A plush bear lies on its back with its muzzle up. This panel is the skin of the head below the muzzle.

1. Datum: the bed, and an upright axis through the head, 61 mm from the neck plane.
2. The trunk ends at the neck plane in a flat closed face about 140 mm wide, from 5 to 123 mm above the bed. The head is sewn to it.
3. The muzzle's skin joins along a level seam 116 mm above the bed. It is an oval about 147 mm wide that reaches 92 mm from the axis toward the crown and is cut flat at the neck plane.
4. Two ears and two embroidered eyes are sewn on.
5. It holds loose fibre, which must not escape into the trunk.
6. People will lift the 2.5 kg bear by its head.
7. Washable; five needed yearly.

The head has to be a closed bag of its own, so the panel carries a flat patch across the neck as well as the round skin. That keeps the fibre in and gives the trunk a flat face to be sewn to. Lifting the bear puts 25 N on this seam, little for a seam that runs round the whole neck.

The material is 1 mm short-pile plush on a two-way stretch knit, cut flat and sewn inside out. The stretch helps flat cloth to follow a double curve, but it can't make this bowl by itself. Flat cloth that reaches from the middle of the back to the muzzle seam is about 730 mm long at its upper edge, from one side of the neck round the crown to the other; the head measures about 390 mm there. So the pattern has seven darts that take out these 340 mm, about 49 mm each at that edge and 26 mm each at the widest line, and run out toward the middle of the back. Once sewn they lie 49 mm apart at the edge, with one in the middle of the crown. The eyes reach from 13 to 37 mm to either side of that middle, so the darts pass between and outside them; six evenly spaced darts would run a seam through each eye. The program shows the panel sewn up, with the darts closed. The neck patch is cut as a piece of its own.

The skin is widest, 166 mm, at 80 mm above the bed, and draws in to the 147 mm muzzle seam. Below, it closes in a dome 62 mm deep, so that the head rests on a rounded back. Ears and eyes sit on the cloth without openings, and the upper edge stays open until the muzzle is sewn on.

CAD program (FreeCAD, mm):

```python
"""Head panel as sewn, with its seven darts closed, built upside down: the origin lies on the head's upright axis at the muzzle seam, 116 above the bed; Z points down to the bed and X to the crown."""

import FreeCAD as App
import Part
from FreeCAD import Vector
import math

CLOTH = 1  # short-pile plush on a knit that stretches both ways
NECK_X = 474
HEAD_X = 535
HEAD = [(0, -82, 82, -122, 70, 2.15, -20), (80, -83, 83, -116, 87, 2.15, -8), (120, -72, 72, -84, 92, 2.1, 6),
        (155, -54, 54, -44, 83, 2.1, 20), (198, -40, 40, -8, 70, 2.1, 31)]  # rows run upward
HEAD_BACK, MUZZLE_DEPTH = 62, 28
MUZZLE_SEAM_Z = 116


def between(rows, x):
    """The row at x, on curves that pass through the given rows and never overshoot them."""
    rates = [[(v - u) / (b[0] - a[0]) for u, v in zip(a, b)] for a, b in zip(rows, rows[1:])]
    slopes = [rates[0], *([2 * p * q / (p + q) if p * q > 0 else 0 for p, q in zip(a, b)] for a, b in zip(rates, rates[1:])), rates[-1]]
    k = max(i for i in range(len(rates)) if i == 0 or rows[i][0] <= x)
    h = rows[k + 1][0] - rows[k][0]
    t = (x - rows[k][0]) / h
    return [(1 + 2 * t) * (1 - t) ** 2 * a + t * (1 - t) ** 2 * h * p + t * t * (3 - 2 * t) * b + t * t * (t - 1) * h * q
            for a, b, p, q in zip(rows[k], rows[k + 1], slopes[k], slopes[k + 1])]


def rings_of(rows, start=0, end=0, step=10, around=24):
    """Rings of points round X through the rows, at even steps; start and end are the depths of domes."""
    first, last = rows[0][0], rows[-1][0]
    arcs = [math.radians(a) for a in range(6, 90, 2)]
    fine = [(first + start * (1 - math.cos(a)), math.sin(a)) for a in arcs if start]
    fine += [(first + start + (last - end - first - start) * k / 20, 1) for k in range(21)]
    fine += [(last - end * (1 - math.cos(a)), math.sin(a)) for a in arcs[::-1] if end]
    girth = sum(r[2] - r[1] + r[4] - r[3] for r in rows) / len(rows) / 4
    run = [0]
    for a, b in zip(fine, fine[1:]):
        run.append(run[-1] + math.hypot(b[0] - a[0], girth * (b[1] - a[1])))
    rings, count = [], round(run[-1] / step)
    for i in range(count + 1):
        k = max(j for j in range(len(fine) - 1) if run[j] <= run[-1] * i / count)
        t = (run[-1] * i / count - run[k]) / (run[k + 1] - run[k])
        x, size = (a + (b - a) * t for a, b in zip(fine[k], fine[k + 1]))
        _, y0, y1, z0, z1, n, mid = between(rows, x)
        ring = []
        for c, s in ((math.cos(2 * math.pi * j / around), math.sin(2 * math.pi * j / around)) for j in range(around)):
            high = z1 - mid if s > 0 else mid - z0
            full = size * (abs(c) ** n + abs(s) ** n) ** (-1 / n)
            ring.append(Vector(x, (y0 + y1) / 2 + (y1 - y0) / 2 * c * full, mid + high * s * full))
        rings.append(ring)
    return rings


def middle(ring):
    return sum(ring, Vector()) / len(ring)


def inward(rings, wall):
    """The rings moved in by wall, square to the surface; the first and last stay flat."""
    out = []
    for i, ring in enumerate(rings):
        before, after = rings[max(i - 1, 0)], rings[min(i + 1, len(rings) - 1)]
        out.append([p - (ring[(k + 1) % len(ring)] - ring[k - 1]).cross(after[k] - before[k]).normalize() * wall for k, p in enumerate(ring)])
    for i in (0, -1):
        centre = middle(rings[i])
        normal = (rings[i][0] - centre).cross(rings[i][len(rings[i]) // 4] - centre).normalize()
        level = middle(out[i])
        out[i] = [p - normal * normal.dot(p - level) for p in out[i]]
    return out


def spline(points, first, last):
    """A cubic edge through the points at parameters 0, 1, 2..., with the given derivatives at its ends."""
    n = len(points) - 1
    poles = [points[0], points[0] + first / 3, *points[1:-1], points[-1] - last / 3, points[-1]]
    for _ in range(40):  # the inner poles settle until the curve meets every point
        for i in range(1, n):
            left = 1 / 4 if i == 1 else 1 / 6
            right = 1 / 4 if i == n - 1 else 1 / 6
            poles[i + 1] = (points[i] - poles[i] * left - poles[i + 2] * right) / (1 - left - right)
    curve = Part.BSplineCurve()
    curve.buildFromPolesMultsKnots(poles, [4] + [1] * (n - 1) + [4], [float(i) for i in range(n + 1)], False, 3)
    return curve.toShape()


def loop(ring):
    """A smooth closed line through a ring's points, in four quarters."""
    quarter, twice = len(ring) // 4, ring + ring
    way = lambda k: ((twice[k + 1] - twice[k - 1]) * 8 - (twice[k + 2] - twice[k - 2])) / 12
    return Part.Wire([spline(twice[k:k + quarter + 1], way(k), way(k + quarter)) for k in range(0, len(ring), quarter)])


def hull(rings, wall=0):
    """The smooth solid through the rings, or the room inside a wall of that thickness."""
    return Part.makeLoft([loop(ring) for ring in (inward(rings, wall) if wall else rings)], True, False, False, 8)


def head_hull(wall=0):
    return hull([[Vector(p.z, -p.y, p.x) for p in ring] for ring in rings_of(HEAD, HEAD_BACK, MUZZLE_DEPTH, step=9)], wall)


def head_form(wall=0):
    """The head about its own upright axis, closed flat at the neck."""
    return head_hull(wall).common(Part.makeBox(300, 300, 300, Vector(NECK_X - HEAD_X + wall, -150, -50)))


# Cloth between two forms, trimmed at the muzzle seam
below_seam = Part.makeBox(400, 300, MUZZLE_SEAM_Z + 50, Vector(-200, -150, -50))
cloth = head_form().common(below_seam).cut(head_form(CLOTH))

# Turned over to stand on the seam
result = cloth.rotated(Vector(0, 0, 0), Vector(1, 0, 0), 180).translated(Vector(0, 0, MUZZLE_SEAM_Z))
Part.show(result)
```
